Under a ceiling fan's motor, this part encloses the switches and wiring and carries the lamp unit. Depths are from the shaft shoulder it sits against; angles are about the axis. A 12 mm shaft passes through its top, and a plate inside holds it by M3 screws at a radius of 33 mm, at 90, 210 and 330 degrees. The plate reaches out to 36.5 mm. An M4 earth screw sits at x 24, y 14 mm. Two switches with M10 necks point outward at 82 degrees, 27 mm down, and 98 degrees, 11 mm down. A slide switch at 152 degrees, 20 mm down, has a 4 mm square knob with 5 mm of vertical travel, between M3 screws 23 mm apart. A capacitor reaches 37.9 mm from the axis. The lamp unit's 77.9 mm collar enters from below, with M3 threads 43.5 mm down at 48, 168 and 288 degrees. A chain may pull 25 N. It is seen, in aged brass; 50,000 a year.

A plain cup suits drawing, so I use 0.8 mm DC01, pierce the wall after drawing and brass plate it.

The capacitor and the collar set the diameter. At 80 mm outside, the inner radius is 39.2 mm, which clears the capacitor's corner by 1.3 mm and the collar by 0.25 mm all round. The depth of 47.5 mm leaves 4 mm of wall below the centres of the collar screws.

The top corner has an outside radius of 3.2 mm. That keeps the inside flat out to 36.8 mm, just beyond the plate's arms.

All holes are plain clearance holes, since 0.8 mm is too thin to tap: 10.2 mm for the switch necks, 3.4 mm for the M3 screws and 4.5 mm for the earth screw. The collar's screws get 3.8 mm, to allow for three holes lining up round a wall. The knob's slot is 10 x 5 mm, its size plus travel and 1 mm of play.

The part in CadQuery (millimetres):

```python
"""Switch housing."""

import math

import cadquery as cq

GLOBE_Z = 220  # height in the whole fan: bottom of the lamp's globe, above the lowest end of the pull chains
MOTOR_Z = GLOBE_Z + 226.5  # height in the whole fan: the motor's middle plane, 48 above the shaft shoulder
FITTER_Z = GLOBE_Z + 141.5
M3_HOLE = 3.4
M4_HOLE = 4.5
M10_HOLE = 10.2
M12_HOLE = 12.2
LOWER_SHOULDER = -48
HOUSING_Z = MOTOR_Z + LOWER_SHOULDER
HOUSING_R, HOUSING_H, HOUSING_T = 40, 47.5, 0.8
HOUSING_FILLET = 3.2
SIDE_SCREW_Z, SIDE_SCREW_HOLE = FITTER_Z - 6.5, 3.8
SIDE_ANGLES = [48, 168, 288]
PULL_SWITCHES = [(82, -27), (98, -11)]  # speed and light: angle, z
REVERSE_ANGLE, REVERSE_Z = 152, -20
SLIDER = 4
SLIDER_TRAVEL = 5
REVERSE_PITCH = 23
HOUSING_EARTH = (24, 14)
ARM_SCREW_R = 33
ARM_ANGLES = [90, 210, 330]


def polar(r, angle):
    a = math.radians(angle)
    return r * math.cos(a), r * math.sin(a)


def radial(r, angle, z):
    """A place on a round wall: z points out of it, x down."""
    return cq.Workplane(
        cq.Plane(origin=(*polar(r, angle), z), xDir=(0, 0, -1), normal=(*polar(1, angle), 0))
    )


ARM_SCREWS = [polar(ARM_SCREW_R, a) for a in ARM_ANGLES]  # the last one also carries the capacitor
REVERSE_AT = radial(HOUSING_R, REVERSE_ANGLE, REVERSE_Z)
REVERSE_SCREWS = [(s * REVERSE_PITCH / 2, 0) for s in (-1, 1)]
SLIDER_SLOT = (SLIDER + SLIDER_TRAVEL + 1, SLIDER + 1)
WALL_HOLES = [
    *[(SIDE_SCREW_HOLE, a, SIDE_SCREW_Z - HOUSING_Z) for a in SIDE_ANGLES],
    *[(M10_HOLE, a, z) for a, z in PULL_SWITCHES],
]

housing = (
    cq.Workplane("XZ")
    .moveTo(HOUSING_R, -HOUSING_H)
    .lineTo(HOUSING_R, -HOUSING_FILLET)
    .tangentArcPoint((HOUSING_R - HOUSING_FILLET, 0), relative=False)
    .lineTo(M12_HOLE / 2, 0)
    .lineTo(M12_HOLE / 2, -HOUSING_T)
    .lineTo(HOUSING_R - HOUSING_FILLET, -HOUSING_T)
    .tangentArcPoint((HOUSING_R - HOUSING_T, -HOUSING_FILLET), relative=False)
    .lineTo(HOUSING_R - HOUSING_T, -HOUSING_H)
    .close()
    .revolve(360, (0, 0, 0), (0, 1, 0))
)

for d, angle, z in WALL_HOLES:
    housing = housing.cut(radial(HOUSING_R, angle, z).circle(d / 2).extrude(-3))

slot = cq.Sketch().rect(*SLIDER_SLOT).vertices().fillet(0.5)
housing = (
    housing.cut(REVERSE_AT.pushPoints(REVERSE_SCREWS).circle(M3_HOLE / 2).extrude(-3))
    .cut(REVERSE_AT.placeSketch(slot).extrude(-3))
    .cut(cq.Workplane("XY").pushPoints(ARM_SCREWS).circle(M3_HOLE / 2).extrude(-3))
    .cut(cq.Workplane("XY").pushPoints([HOUSING_EARTH]).circle(M4_HOLE / 2).extrude(-3))
)

result = housing
```
